A satellite receiver with a compass lies in a shallow bay in the back of a foam survey drone. The bay needs a lid.

Requirements, in mm, with x aft from the nose and z up from the belly:
- Opening from x 370 to 416 and 20 to each side of the centre line, corners of radius 4, with a seat at z 175. The foam's front and rear walls each have a groove for a snap ridge, centred, 14.4 wide and 0.9 deep, deepest at z 176.2.
- The outside must run flush with the fuselage's back, which rises from z 183 at the front edge to 185 at the rear.
- The receiver, 30 × 28 × 11, is centred below with its top at z 172. Its signals must pass, and nothing magnetic may sit near it.
- Years of sun and field use; opened only for service, without loose hardware.
- 2,000 a year.

Metal is ruled out above a receiver and compass, and the lid stands in the sun for years. ASA passes radio signals and weathers well. Injection moulding suits 2,000 a year and gives the curved top at no extra work.

The part is a shallow cap, 46 × 40 mm, with a 1.6 mm wall. Its skirt stands on the seat at z 175 and is 6 to 10 mm high, so the top meets the fuselage's back. The skirt has 0.6° of draft to leave the mould.

To avoid screws in foam, each end of the skirt carries a ridge 14 mm wide and 0.8 mm proud, close above the seat. The ridges snap under the foam at front and rear, and foam and skirt both give a little as the cap is pressed in. The inside is hollow and clear above the receiver.

Flush all round, a plain cap would offer nothing to lift it by for service. So a 3 mm hole goes through the top at x 410 on the centre line, where a hook of 1.2 mm steel wire can draw the cap up, rear end first. The hole's edge is 0.5 mm behind the receiver, and the steel leaves with the hook before the compass is used again. A patch of weatherproof plastic tape over the hole keeps rain off the receiver.

CAD program (FreeCAD, mm):

```python
"""GPS panel."""

import math
import FreeCAD as App
import Part
from FreeCAD import Vector

HULL = [(0, 3, 67, 73, 2, 2), (15, 19, 54, 86, 2, 2.1), (45, 41, 35, 107, 2, 2.3), (100, 65, 15, 132, 2.1, 2.7), (170, 79, 6, 154, 2.1, 3.1),
        (260, 86, 2, 172, 2.2, 3.6), (360, 89, 1, 182, 2.2, 3.6), (480, 88, 1, 187, 2.2, 3.6), (600, 86, 1, 187, 2.2, 3.6), (720, 81, 2, 181, 2.2, 3.6),
        (840, 73, 7, 170, 2.2, 3.6), (950, 64, 16, 157, 2.2, 3.5), (1050, 56, 26, 142, 2.2, 3.2), (1150, 40, 42, 121, 2.1, 2.8), (1263, 11, 70, 92, 2, 2.2)]
DRAFT = 0.6
GPS_PANEL = (370, 416, 20, 175)
PANEL_WALL = 1.6
BARB = (0.8, 1.2, 14)  # proud, height of its ridge, width
HOOK_HOLE = (410, 3)  # x, diameter; a wire hook draws the cap up by it, and tape closes it


def along(rows, x):
    """The row at x, on smooth curves through the given rows."""
    k = max([0, *(i for i in range(len(rows) - 1) if rows[i][0] <= x)])
    steps = [b[0] - a[0] for a, b in zip(rows, rows[1:])]
    rates = [[(v - u) / h for u, v in zip(a, b)] for a, b, h in zip(rows, rows[1:], steps)]
    slopes = [rates[0], *([(p * j + q * h) / (h + j) if p * q > 0 else 0 for p, q in zip(a, b)] for a, b, h, j in zip(rates, rates[1:], steps, steps[1:])), rates[-1]]
    t, h = (x - rows[k][0]) / steps[k], steps[k]
    return [(1 + 2 * t) * (1 - t) ** 2 * a + t * (1 - t) ** 2 * h * p + t * t * (3 - 2 * t) * b + t * t * (t - 1) * h * q
            for a, b, p, q in zip(rows[k], rows[k + 1], slopes[k], slopes[k + 1])]


def arch(x, y, z, half, rise, fullness=2):
    """Half of a superellipse across x, from side to side over its crown."""
    def point(turn):
        c, s = math.cos(turn), math.sin(turn)
        r = (abs(c) ** fullness + abs(s) ** fullness) ** (-1 / fullness)
        return Vector(x, y + half * r * c, z + rise * r * s)
    way = Vector(0, 0, rise * math.pi / 14)
    curve = Part.BSplineCurve()
    curve.interpolate(Points=[point(k * math.pi / 14) for k in range(15)], Parameters=[float(k) for k in range(15)],
                      InitialTangent=way, FinalTangent=way * -1)
    return curve.toShape()


def hull(wall=0, start=HULL[0][0], end=HULL[-1][0]):
    """The fuselage's outer body or, with a wall, the room inside it."""
    rings = []
    for k in range(27):
        x = start + (end - start) * (0.2 * k / 26 + 0.8 * (k / 26) ** 2)
        (_, half, keel, crown, above, below), ahead = along(HULL, x), along(HULL, x + 1)
        side, low, high = (wall * math.hypot(1, b - a) for a, b in zip((half, keel, crown), ahead[1:]))
        mid = (keel + crown) / 2
        rings.append(Part.Wire([arch(x, 0, mid, half - side, crown - high - mid, above), arch(x, 0, mid, half - side, keel + low - mid, below)]))
    return Part.makeLoft(rings, True, False, False, 8)


def rectangle(u, v, z, radius):
    """A rectangle with rounded corners, at height z."""
    centres = [(u[1] - radius, v[1] - radius), (u[0] + radius, v[1] - radius), (u[0] + radius, v[0] + radius), (u[1] - radius, v[0] + radius)]
    arcs = [Part.makeCircle(radius, Vector(x, y, z), Vector(0, 0, 1), 90 * k, 90 * k + 90) for k, (x, y) in enumerate(centres)]
    edges = []
    for a, b in zip(arcs, arcs[1:] + arcs[:1]):
        edges += [a, Part.makeLine(a.Vertexes[-1].Point, b.Vertexes[0].Point)]
    return Part.Wire(edges)


def panel_plan(panel, grow=0, z=None, taper=0):
    """A panel's plan, drawn from the first height to the second."""
    front, rear, half, seat = panel
    low, high = z or (seat, 200)
    radius = max(4 + grow, 2)
    inset = (high - low) * math.tan(math.radians(taper))
    outlines = [rectangle((front - g, rear + g), (-half - g, half + g), height, radius + g - grow)
                for g, height in ((grow, low), (grow - inset, high))]
    return Part.makeLoft(outlines, True, True)


def panel_barbs(panel):
    """A ridge on each end of a panel's skirt, which snaps under the foam."""
    (front, rear, _, seat), (proud, ridge, width) = panel, BARB
    barbs = []
    for x, out in ((front, -1), (rear, 1)):
        outline = [(x - out, seat), (x, seat), (x + out * proud, seat + ridge), (x - out, seat + 2 * ridge)]
        points = [Vector(u, -width / 2, v) for u, v in outline]
        barbs.append(Part.Face(Part.makePolygon(points + points[:1])).extrude(Vector(0, width, 0)))
    return barbs


panel = GPS_PANEL

cap = hull().common(panel_plan(panel, taper=DRAFT))
cap = cap.multiFuse(panel_barbs(panel)).removeSplitter()
cap = cap.cut(hull(PANEL_WALL, panel[0] - 20, panel[1] + 20).common(panel_plan(panel, -PANEL_WALL, (panel[3] - 1, 200), DRAFT)))
cap = cap.cut(Part.makeCylinder(HOOK_HOLE[1] / 2, 20, Vector(HOOK_HOLE[0], 0, panel[3])))

result = cap.removeSplitter()
Part.show(result)
```
